This is the front upper cover of an indoor reception robot, seen by every visitor, and a dealer must be able to replace it. Heights are from the floor and distances forward from the axle's plane: it meets a 3 mm rear cover at that plane with a 1 mm seam; its foot drops to 439 mm through an opening in the lower cover, about 330 mm wide at the seam and reaching 268 forward; and above it carries a flat hood ring, about 413 × 414 mm, whose plane starts 256 forward at 863 high and leans back 35°. A camera of 14.4 mm looks out at 807 high and a sensor of 17.4 mm at 779, both on the centre line; visitors may push it with 50 N, brackets inside tie it to a frame, and 120 are needed a year.

A smooth shell over 700 mm tall, at 120 a year, points to vacuum forming: one simple form and 6 mm ABS sheet. The form has about 0.6 m² of surface on a footprint of 0.29 m², so the sheet thins to about half on average, which leaves the 3 mm drawn; 3 mm sheet would leave only 1.5 mm. The brackets inside take the 50 N to the frame, so the shell needs no ribs.

The sheet must leave its form straight forward. All walls therefore widen toward the seam with 3° of draft, and the crown dips slightly at the front for the same reason. Breast and flanks are two rounded bodies that flow together in a tight cove, which also stiffens the wide front.

The hood's opening is one flat cut, so the ring can be bonded to it as a separate plate; formed in one with the chest, the 10 mm thick ring would lock on the tool, since its upper edge, square to the leaning plane, tilts 35° backward. For forming, a flat lid closes the opening, and the router then removes it. The foot is sawn level at 439 mm, just above the lower cover's edge at the front and out of sight inside that cover elsewhere. Two round holes of 15 and 18 mm take camera and sensor, with 0.3 mm to spare all round.

The model, in build123d:

```python
"""Chest."""

import math
from bisect import bisect
from functools import cache
from itertools import accumulate
from build123d import *

WALL = 3
SEAM = 1
DRAFT = math.tan(math.radians(3))
RUN_OUT = 16  # the surfaces run on behind the parting
FAR = 700
SKIRT_Z = 65
TORSO = [
    (410, 108, 286, 8, 50, 150, 2, 70, 2.5),
    (440, 111, 270, 8, 66, 205, 2, 80, 2.5),
    (458, 113, 260, 8, 80, 264, 2, 84, 2.5),
    (476, 117, 248, 7.5, 94, 277, 1.95, 89, 2.5),
    (512, 127, 211, 6.5, 110, 279, 1.9, 100, 2.5),
    (545, 145, 163, 5, 124, 279, 1.85, 113, 2.5),
    (575, 166, 131, 4.2, 137, 278, 1.85, 126, 2.5),
    (610, 185, 118, 3.7, 152, 277, 1.85, 139, 2.5),
    (650, 202, 114, 3.4, 169, 274, 1.9, 152, 2.5),
    (725, 224, 112, 3.2, 195, 269, 2.1, 173, 2.5),
    (805, 233, 108, 3, 216, 262, 2.75, 187, 2.5),
    (860, 231, 102, 3, 227, 257, 3.4, 192, 2.5),
    (905, 221, 93, 3, 233, 262, 3.8, 193, 2.5),
    (970, 194, 78, 3, 229, 274, 3.7, 188, 2.4),
    (1040, 158, 62, 3, 208, 258, 3.3, 171, 2.3),
    (1107, 120, 48, 3, 173, 212, 2.9, 141, 2.2),
    (1160, 80, 34, 3, 121, 144, 2.6, 98, 2.1),
    (1187, 45, 20, 3, 70, 82, 2.3, 57, 2),
    (1197, 22, 10, 3, 34, 39, 2.1, 28, 2),
    (1200, 7, 4, 3, 12, 13, 2, 10, 2),
]
COVE = 20  # the higher, the tighter the cove between breast and flank
CHEST_Z = 439
CAMERA, PRESENCE = (807, 15), (779, 18)  # height, opening
LIP, LEAN = (0, -256, 863), 35
FACE = Plane(LIP).rotated((90 - LEAN, 0, 0))


def even(rows, count, by=(0, 1, 2)):
    """Rows at even steps of the sizes named in by, on smooth curves through the given rows."""
    steps = [math.hypot(*(b[k] - a[k] for k in by)) for a, b in zip(rows, rows[1:])]
    rates = [[(v - u) / h for u, v in zip(a, b)] for a, b, h in zip(rows, rows[1:], steps)]
    slopes = [rates[0], *([math.copysign(min(abs(p * k + q * h) / (h + k), 3 * abs(p), 3 * abs(q)), p) * (p * q > 0) for p, q in zip(a, b)] for a, b, h, k in zip(rates, rates[1:], steps, steps[1:])), rates[-1]]
    marks, out = [0, *accumulate(steps)], []
    for i in range(count):
        run = marks[-1] * i / (count - 1)
        k = min(bisect(marks, run), len(steps)) - 1
        t, h = (run - marks[k]) / steps[k], steps[k]
        out.append([(1 + 2 * t) * (1 - t) ** 2 * a + t * (1 - t) ** 2 * h * p + t * t * (3 - 2 * t) * b + t * t * (t - 1) * h * q for a, b, p, q in zip(rows[k], rows[k + 1], slopes[k], slopes[k + 1])])
    return out


def quarter(lobes, count, drop=0):
    """A quarter section (across, y) from the front round to behind the parting, with its draft. Lobes (half width, reach, fullness) flow into each other."""
    fine = []
    for k in range(121):
        sin, cos = math.sin(math.pi * k / 240), abs(math.cos(math.pi * k / 240))
        radius = sum(((sin / half) ** n + (cos / reach) ** n) ** (-COVE / n) for half, reach, n in lobes) ** (1 / COVE)
        fine.append((radius * sin, -radius * cos))
    half = fine[-1][0]
    fine = [(u * (1 + DRAFT * y / half), y) for u, y in fine] + [(half + DRAFT * RUN_OUT, RUN_OUT)]
    return even([(-drop, fine[0][1])] * bool(drop) + fine, count, (0, 1))


def arches(rows, count):
    """Level sections, one for each row (z, lobes). Toward the crown they dip at the front, for draft."""
    sections = [quarter(lobes, count) for _, lobes in rows]
    widest = max(range(len(rows)), key=lambda k: sections[k][-1][0])
    dips = [DRAFT * max(1 - s[-1][0] / sections[widest][-1][0], 0) ** 2 * (k > widest) for k, s in enumerate(sections)]
    return [[(u, y, z + dip * y) for u, y in [(-u, y) for u, y in s[:0:-1]] + s] for (z, _), s, dip in zip(rows, sections, dips)]


def faired(rows, passes):
    """Each row drawn toward its neighbours, which takes ripples out of a surface."""
    for _ in range(passes):
        rows = [rows[0], *([(a + 2 * b + c) / 4 for a, b, c in zip(*three)] for three in zip(rows, rows[1:], rows[2:])), rows[-1]]
    return rows


def inward(grid, wall, ring=False):
    """The sections moved square to the surface by wall; the first and the last stay flat."""
    out, last = [], len(grid[0]) - 1
    for i, row in enumerate(grid):
        before, after, points = grid[max(i - 1, 0)], grid[min(i + 1, len(grid) - 1)], []
        for j, point in enumerate(row):
            ahead, behind = (row[(j + 1) % len(row)], row[j - 1]) if ring else (row[min(j + 1, last)], row[max(j - 1, 0)])
            (a, b, c), (d, e, f) = [p - q for p, q in zip(ahead, behind)], [p - q for p, q in zip(after[j], before[j])]
            normal = (b * f - c * e, c * d - a * f, a * e - b * d)
            points.append(Vector([p - wall * n / math.hypot(*normal) for p, n in zip(point, normal)]))
        if i in (0, len(grid) - 1):
            square = (Vector(row[last // 3]) - Vector(row[0])).cross(Vector(row[2 * last // 3]) - Vector(row[0])).normalized()
            points = [p - square * (p - points[last // 2]).dot(square) for p in points]
        out.append(points)
    return out


def body(grid, wall):
    """The solid behind a surface that faces -y, or the room that lies wall inside it."""
    wires = []
    for row, points in zip(grid, inward(grid, wall)):
        corners = []
        for k, near in ((-1, -2), (0, 1)):
            if row[k][1] > RUN_OUT - 0.01:
                points[k] += (points[k] - points[near]) * ((RUN_OUT - points[k].Y) / (points[k].Y - points[near].Y))
            else:
                corners.append(Vector(points[k].X, RUN_OUT, points[k].Z))
        back = Wire.make_polygon([points[-1], *corners, points[0]], close=False)
        wires.append(Wire([Edge.make_spline(points, parameters=list(range(len(points)))), *back.edges()]))
    return Solid.make_loft(wires)


@cache
def torso_rows(count):
    return even(faired(even(TORSO, 100, (0, 4, 5)), 3), count, (0, 4, 5))


@cache
def chest_body(wall):
    sections = [faired(section, 1) for section in arches([(r[0], [r[1:4], r[4:7]]) for r in torso_rows(100)], 44)]
    return body(list(zip(*(faired(line, 1) for line in zip(*sections)))), wall)


def slab(x, y, z):
    """A block between the limits given on each axis."""
    return Solid.make_box(x[1] - x[0], y[1] - y[0], z[1] - z[0], Plane((x[0], y[0], z[0])))


def formed(shape, x=FAR, y=-SEAM / 2, z=(SKIRT_Z, 2 * FAR), wall=WALL):
    """A formed sheet, sawn square at its parting and ends."""
    return (shape(0) & slab((-x, x), (-FAR, y), z)) - shape(wall)


with BuildPart() as chest:
    add(formed(chest_body, z=(CHEST_Z, 2 * FAR)))
    split(bisect_by=FACE, keep=Keep.BOTTOM)
    with BuildSketch(Plane.XZ):
        for z, opening in (CAMERA, PRESENCE):
            with Locations((0, z)):
                Circle(opening / 2)
    extrude(amount=FAR, mode=Mode.SUBTRACT)

result = chest.part
```
